Job: a dark accent panel on the right flank of a white robot base, which also frames the side camera so that the lens doesn't stand out.

Datum: base centre at road level; y rearward, z up, x outward. The flank's outer face passes these points:
- at y -186: x 301 at z 147, 298 at z 182, 293 at z 208;
- at y -65: x 302 at z 147, 300 at z 182, 294 at z 208.

The camera sits at y -163, z 177. Its bezel is 22 mm across and stands 3 mm off the flank; nothing may stand in front of it.

The front wheel arch ends at about y -204 at z 104 and y -219 at z 178. A strobe lamp begins at y 21. Above z 220 the flank turns in too sharply to cover.

No load but wind and washing. Full sun, rain, -10 to 55 °C. The flank must not be drilled for it. Quantity: 110 a year.

The flank curves both ways, so a flat strip would gape. The trim is vacuum-formed over a tool of its own outline and trimmed along it. That tool is cheap enough for 110 a year. ASA keeps its colour in the sun better than ABS.

It is bonded on, since the flank can't be drilled. Its back follows the flank at a distance of 0.2 mm, which is the adhesive's room. At 2.7 mm thick its face stands 2.9 mm off the flank, just under the camera's 3 mm bezel, so the lens looks out freely.

A 25 mm hole leaves 1.5 mm round the bezel, enough for a panel placed by hand.

The outline is a bent band. It surrounds the camera at its broad front end and runs back and up to y -26, z 213. It keeps clear of the wheel arch, and the strobe is 47 mm further on. The corners are rounded to 5 mm.

CAD program (CadQuery, mm):

```python
"""Right side trim. Here x runs to the robot's left, so the trim lies at negative x."""

import cadquery as cq

# The stations of the shell around the left trim, each from the deck down to the rim
SHELL = [[(146, -148, 265), (180, -185, 265), (204, -212, 265), (222, -258, 257), (237, -316, 230), (248, -352, 201), (252, -355, 182), (253, -356, 142), (254, -357, 122), (257, -359, 60)],
         [(152, -128, 265), (188, -155, 265), (216, -176, 265), (245, -208, 259), (274, -254, 234), (289, -281, 207), (293, -283, 186), (295, -284, 144), (296, -285, 122), (299, -286, 60)],
         [(154, -90, 265), (190, -110, 265), (218, -124, 265), (250, -144, 259), (281, -172, 234), (296, -190, 207), (300, -191, 186), (302, -192, 144), (303, -192, 122), (306, -193, 60)],
         [(154, -32, 265), (190, -40, 265), (218, -44, 265), (250, -50, 258), (281, -60, 233), (296, -66, 207), (300, -66, 186), (302, -66, 144), (303, -66, 122), (306, -66, 60)],
         [(154, 32, 265), (190, 40, 265), (218, 44, 265), (250, 50, 258), (282, 58, 234), (298, 62, 207), (302, 62, 186), (304, 62, 144), (305, 62, 122), (308, 62, 60)],
         [(154, 90, 265), (190, 110, 265), (218, 124, 265), (251, 142, 261), (285, 166, 239), (301, 178, 210), (305, 179, 188), (307, 180, 144), (308, 180, 122), (311, 181, 60)],
         [(152, 128, 265), (188, 155, 265), (216, 176, 265), (246, 205, 261), (277, 248, 240), (292, 272, 211), (296, 274, 189), (298, 275, 144), (299, 276, 122), (302, 277, 60)]]
SIDE_TRIM = [(-176, 104), (-200, 178), (-150, 200), (-22, 214), (-34, 192), (-140, 164)]
TRIM_CORNER_R = 5
TRIM_GAP, TRIM_T, CAMERA_ROOM = 0.2, 2.7, 25
CAMERA = (305, -162, 178)


def normals(net):
    def slope(v, k):
        if 0 < k < len(v) - 1:
            return v[k + 1] - v[k - 1]
        return v[1] * 4 - v[0] * 3 - v[2] if k == 0 else v[-1] * 3 - v[-2] * 4 + v[-3]
    columns = list(zip(*net))
    return [[slope(line, j).cross(slope(columns[j], i)).normalized() for j in range(len(line))] for i, line in enumerate(net)]


def sunk(net, depth):
    """The net that lies so deep under this one."""
    return [[p - n * depth for p, n in zip(*pair)] for pair in zip(net, normals(net))]


def wall(net, depth, thickness):
    """A solid of even thickness under a net."""
    faces = [cq.Face.makeSplineApprox(sunk(net, d), tol=0.08, minDeg=3) for d in (depth, depth + thickness)]
    sides = [cq.Face.makeRuledSurface(a, b) for a, b in zip(faces[0].Edges(), faces[1].Edges())]
    return cq.Solid.makeSolid(cq.Shell.makeShell(faces + sides)).fix()


def fair(points, each):
    """Points on the cubic B-spline that the given ones control."""
    p = [points[0] * 2 - points[1], *points, points[-1] * 2 - points[-2]]
    spans = [(i, k / each) for i in range(len(p) - 3) for k in range(each)] + [(len(p) - 4, 1)]
    return [(p[i] * (1 - t) ** 3 + p[i + 1] * (3 * t ** 3 - 6 * t * t + 4) + p[i + 2] * (3 * t * (1 + t - t * t) + 1) + p[i + 3] * t ** 3) * (1 / 6) for i, t in spans]


def shell_net():
    """Lines along the shell's side, from the rim up to the deck."""
    stations = [fair([cq.Vector(*p) for p in s[::-1]], 6) for s in SHELL]
    return [fair(list(line), 5) for line in zip(*stations)]


def on_shell(net, near):
    """The plane at that point of the net which is nearest to a given one; its normal looks out."""
    p, n = min(((p, n) for pair in zip(net, normals(net)) for p, n in zip(*pair)), key=lambda both: (both[0] - cq.Vector(*near)).Length)
    return cq.Plane(origin=p, normal=n)


net = shell_net()

# The back of the trim
trim_net = sunk([line[5:22] for line in net[:36]], -TRIM_GAP)

outline = cq.Workplane("YZ").polyline(SIDE_TRIM).close().extrude(500).edges("|X").fillet(TRIM_CORNER_R)
camera_room = cq.Workplane(on_shell(net, CAMERA)).circle(CAMERA_ROOM / 2).extrude(10, both=True)

left_side_trim = cq.Workplane(obj=wall(trim_net, -TRIM_T, TRIM_T)).intersect(outline).cut(camera_room)

result = left_side_trim.mirror("YZ")
```
